- When a vise is opened, its screw has to draw the moving jaw along. This piece links the two.
- Datum: the flat end face of the jaw, about 52 mm across, centred on the screw.
- The screw has a groove 23 mm in diameter, from 0.4 mm inside that face to 2.9 mm outside it.
- In front of the groove is a 30 mm head, behind it a 28 mm shoulder, so nothing closed can be threaded on.
- The face has three M4 holes on a 39 mm circle: top, left and right.
- Load: only the drag of a loose jaw; allow 500 N for a sticking one. Clamping force does not pass here.
- It is in plain view, near the user's hands, in a damp and dirty workshop.
- Quantity: 20,000 a year.

Head and shoulder are both larger than the groove, so the piece must go on from the side. That makes it a horseshoe, with its slot opening downward. The load is light and the shape flat, so it is pierced and blanked in one stroke from 2.5 mm DC01 sheet. A second stroke coins the rounding of the outer rim, which blanking alone does not give, and the piece is then chrome plated.

At 2.5 mm thick it has 0.4 mm of play to each side of the groove, so the screw turns freely. The slot is 23.6 mm wide for the 23 mm groove. The outside is 52 mm, like the jaw's face, and the legs end 10 mm below the centre, just past the side screws.

The 4.5 mm holes leave 5.4 mm of web to the slot and 4.2 mm to the rim, both wider than the sheet is thick, as clean piercing needs. The outer rim is rounded by 1 mm for the hands.

CAD program (CadQuery, mm):

```python
"""Collar. A horseshoe that lies in the screw's groove; the slot opens downward."""

import cadquery as cq

GROOVE_D = 23
COLLAR_D, COLLAR_T, COLLAR_LEG, COLLAR_SLOT, COLLAR_PCD = 52, 2.5, 10, GROOVE_D + 0.6, 39
COLLAR_SCREWS = [(0, COLLAR_PCD / 2), (COLLAR_PCD / 2, 0), (-COLLAR_PCD / 2, 0)]
COLLAR_HOLE, COLLAR_ROUND, COLLAR_EDGE = 4.5, 1.5, 1

rim = (
    cq.Workplane("XY")
    .circle(COLLAR_D / 2)
    .extrude(COLLAR_T)
    .faces(">Z")
    .edges()
    .fillet(COLLAR_EDGE)
)

collar = (
    cq.Workplane("XY")
    .circle(COLLAR_D / 2)
    .extrude(COLLAR_T)
    .faces(">Z")
    .workplane(origin=(0, 0, 0))
    .moveTo(0, -COLLAR_D / 2)
    .slot2D(COLLAR_D + COLLAR_SLOT, COLLAR_SLOT, 90)
    .cutThruAll()
    .faces(">Z")
    .workplane(origin=(0, 0, 0))
    .moveTo(0, -COLLAR_LEG - COLLAR_D / 2)
    .rect(2 * COLLAR_D, COLLAR_D)
    .cutThruAll()
    .edges("|Z")
    .edges("<Y")
    .fillet(COLLAR_ROUND)
    .faces(">Z")
    .workplane(origin=(0, 0, 0))
    .pushPoints(COLLAR_SCREWS)
    .hole(COLLAR_HOLE)
    .intersect(rim)
)

result = collar
```
